Design the fixed part of a drain box's cover. The rest is a loose lid.

- Datum: x across, y forward, z up from the box's underside.
- End walls: 6.35 mm polypropylene, outer faces at x = -113 and x = 78, top edges at z = 173.15. In the outer face at x = -113 a groove 1.5 mm deep, from y = 21.9 to 52.1, runs up to the top edge.
- Front wall: same sheet, y = 67.65 to 74, same height.
- Lid: covers the box from the rear up to y = -0.3, and is lifted off often.
- A waste pipe, 33.4 mm outside, comes down from another box at (51, 30) and ends at z = 158. It sits in a rubber grommet made for a 37 mm hole in 1/4 in sheet.
- Load: only the pipe's sideways push.
- Splashes of warm water from below; nothing may leak at the walls.
- One per machine, 150 a year.

With polypropylene walls to be sealed, the cover is polypropylene sheet as well, 6.35 mm thick to suit the grommet, and hot-gas welded on.

It measures 191 × 74 mm, flush with the outside of the walls, and ends at y = 0, which leaves the lid 0.3 mm. Rebates 1.5 mm deep run under three of its edges. The walls stand up into them, so the piece finds its own place and the weld has a step behind it. Over the groove in the end wall the sheet stands out by 1.5 mm, and the weld must follow the groove's floor there to be tight.

The 37 mm hole for the grommet leaves about 2 mm of full-thickness sheet beside the end wall's rebate. That is narrow, but the pipe hangs from the box above and only leans here. Not welding the pipe at this end lets it grow, and lets the box above be lifted out alone. The outline, the rebates and the hole are all routed.

The part in build123d (millimetres):

```python
"""Lower box top. x and y are the brief's; z = 0 is this sheet's underside, 171.65 above the box's."""

from typing import NamedTuple
from build123d import *

REBATE = 1.5
BOX_X = (-113, 78)
BOX_Y = (-66, 74)
BOX_T = 6.35
DOWN_PIPE = (33.4, 3.4)
DOWN_AT = (51, 30)
GROMMET_WALL = 1.8
UP = (Align.CENTER, Align.CENTER, Align.MIN)


def about(size, middle=0):
    return middle - size / 2, middle + size / 2


def block(xs, ys, zs, mode=Mode.ADD):
    with Locations((sum(xs) / 2, sum(ys) / 2, sum(zs) / 2)):
        Box(xs[1] - xs[0], ys[1] - ys[0], zs[1] - zs[0], mode=mode)


def holes(d, points, z0, z1):
    with Locations(*[(x, y, z0) for x, y in points]):
        Cylinder(d / 2, z1 - z0, align=UP, mode=Mode.SUBTRACT)


class Housings(NamedTuple):
    """Rebates and dadoes in the face of a sheet at z; each strip (xs, ys) ends at an edge or in another strip."""
    z: float
    strips: list


def rebates(span):
    """For a wall at each end of the span."""
    return (span[0], span[0] + BOX_T), (span[1] - BOX_T, span[1])


def house(*housings):
    for z, strips in housings:
        for xs, ys in strips:
            block(xs, ys, about(2 * REBATE, z), Mode.SUBTRACT)


BOX_TOP_HOUSINGS = Housings(0, [*[(xs, (0, BOX_Y[1])) for xs in rebates(BOX_X)], (BOX_X, rebates(BOX_Y)[1])])
upper = False

with BuildPart() as p:
    block(BOX_X, (0, BOX_Y[1]), (0, BOX_T))
    house(BOX_TOP_HOUSINGS)
    if not upper:
        holes(DOWN_PIPE[0] + 2 * GROMMET_WALL, [DOWN_AT], 0, BOX_T)

result = p.part
```
